Background: a robot's upper arm hangs on the right side of its shoulder, seen as the robot faces. This part joins the shoulder's reducer to the arm and houses the rear of the telescope's motor.

Datum: shoulder axis and the arm's middle plane.
- Reducer output flange: 80 mm diameter, face 26.5 mm from the middle plane, twelve M6 threads on a 64 mm circle. Cables come through its centre.
- A face seal runs on this part 28 mm from the middle plane, out to 121 mm diameter.
- The arm bolts on 75 mm along, with four M5 screws at ±39 mm (height) and ±18 mm (width). Its pilot is 49.8 mm in diameter and 3 mm long.
- A 32 mm motor on the arm's axis reaches back to 26 mm from the shoulder axis; its last 14 mm are 28 mm in diameter. A 5 mm harness leaves beside it, 14.6 mm off axis both ways: away from the reducer and, with the arm pointing to the robot's rear, down.
- The inside must be reachable from the side away from the reducer.
- 400 Nm peak about the shoulder axis. IP65. 60 a year.

The seal fixes the smallest outline: its lip runs at 60.5 mm radius, so the part is round to 61 mm about the shoulder axis and tapers to 50 mm half height where the arm bolts on.

I mill it from 7075-T6 plate, 56 mm thick, as an open box. The floor toward the reducer is 9.5 mm. It has a 1.5 mm recess that centres the flange, and 6 mm under the heads of twelve M6 screws. At 400 Nm each carries 400 / (12 × 0.032) = 1.04 kN across its axis.

The end wall is 12 mm thick, with M5 threads 13 mm deep in the corners. There the same moment pulls two screws with about 400 / (2 × 0.078) = 2.6 kN each. A 50 mm seat takes the arm's pilot, a 33 mm hole passes the motor and a 6.2 mm hole the harness.

The open side has five M3 threads for a lid, so the plugs can be reached.

The part in CadQuery (millimetres):

```python
"""Arm root. z = 0 is the middle of the upper arm, +z toward the shoulder housing."""

import math
import cadquery as cq

CLEAR = {2: 2.4, 2.5: 2.9, 3: 3.4, 4: 4.5, 5: 5.5, 6: 6.6, 8: 9}
COUNTERBORE = {2: 4.3, 2.5: 5.1, 3: 6.2, 4: 7.6, 5: 9.5, 6: 11}
TAP_DEPTH = {2: 6, 2.5: 8, 3: 9, 4: 11, 5: 13, 6: 15, 8: 22}
SLIP = 0.04
GEAR_FLANGE = 80  # output flange of the size 32 strain wave cartridge
GEAR_OUT_PCD, GEAR_OUT_M, GEAR_OUT_N = 64, 6, 12
FLANGE_SEAT = 1.5
FLANGE_THICK = 6
ROOT_R = 61
ROOT_END = 75
ROOT_HALF = 28
ROOT_TOP = 9.5
ROOT_LID_SCREWS = [(-56.5, 0), (0, 56.5), (0, -56.5), (56, 48), (56, -48)]
MOUNT_SCREWS = [(y, z) for y in (-39, 39) for z in (-18, 18)]
SPINDLE_PILOT = 50
HARNESS_WAY = (-14.6, -14.6)
CABLE_HOLE = 6.2


def root_profile(r, bend, end, half_width, z):
    """A round end of radius r that runs into straight, tapering sides; bend rounds the corners at x = 8."""
    slope = math.atan2(r - half_width, end - 8)
    leg = bend * math.tan(slope / 2)
    x, y = 8 + leg * math.cos(slope), r - leg * math.sin(slope)
    return (
        cq.Workplane("XY", origin=(0, 0, z))
        .moveTo(8 - leg, r)
        .lineTo(0, r)
        .threePointArc((-r, 0), (0, -r))
        .lineTo(8 - leg, -r)
        .tangentArcPoint((x, -y), relative=False)
        .lineTo(end, -half_width)
        .lineTo(end, half_width)
        .lineTo(x, y)
        .threePointArc((8 - leg + bend * math.sin(slope / 2), r - bend * (1 - math.cos(slope / 2))), (8 - leg, r))
        .close()
    )


def seat(d, depth, lead=0.5):
    """A cutter for a bore with a lead-in chamfer, from z = 0 down."""
    return (
        cq.Workplane("XZ")
        .polyline([(0, 0), (d / 2 + lead, 0), (d / 2, -lead), (d / 2, -depth), (0, -depth)])
        .close()
        .revolve(360, (0, 0, 0), (0, 1, 0))
    )


cavity = (
    root_profile(52, 49, ROOT_END - 12, 42, -ROOT_HALF)
    .extrude(2 * ROOT_HALF - ROOT_TOP)
    .edges("|Z and >X")
    .fillet(10.5)
)
root = root_profile(ROOT_R, 57, ROOT_END, 50, -ROOT_HALF).extrude(2 * ROOT_HALF).cut(cavity)

# Recess, counterbored holes and cable way for the gear unit's output flange
root = root.cut(seat(GEAR_FLANGE + SLIP, FLANGE_SEAT).translate((0, 0, ROOT_HALF)))
ceiling = cq.Workplane(cq.Plane((0, 0, ROOT_HALF - ROOT_TOP), (1, 0, 0), (0, 0, -1)))
root = (
    root.copyWorkplane(ceiling)
    .polarArray(GEAR_OUT_PCD / 2, 180 / GEAR_OUT_N, 360, GEAR_OUT_N)
    .cboreHole(CLEAR[GEAR_OUT_M], COUNTERBORE[GEAR_OUT_M], ROOT_TOP - FLANGE_SEAT - FLANGE_THICK)
    .copyWorkplane(ceiling)
    .hole(30)
)

# Lid screws
root = (
    root.copyWorkplane(cq.Workplane("XY", origin=(0, 0, -ROOT_HALF)))
    .pushPoints(ROOT_LID_SCREWS)
    .circle(3 / 2)
    .cutBlind(TAP_DEPTH[3])
)

# End wall: mounting screws, spindle seat and harness
end_face = cq.Workplane("YZ", origin=(ROOT_END, 0, 0))
root = (
    root.cut(seat(SPINDLE_PILOT, 3.5).rotate((0, 0, 0), (0, 1, 0), 90).translate((ROOT_END, 0, 0)))
    .copyWorkplane(end_face)
    .pushPoints(MOUNT_SCREWS)
    .hole(5, 13)
    .copyWorkplane(end_face)
    .hole(33, 13)
    .copyWorkplane(end_face)
    .pushPoints([HARNESS_WAY])
    .hole(CABLE_HOLE, 13)
)

result = root
```
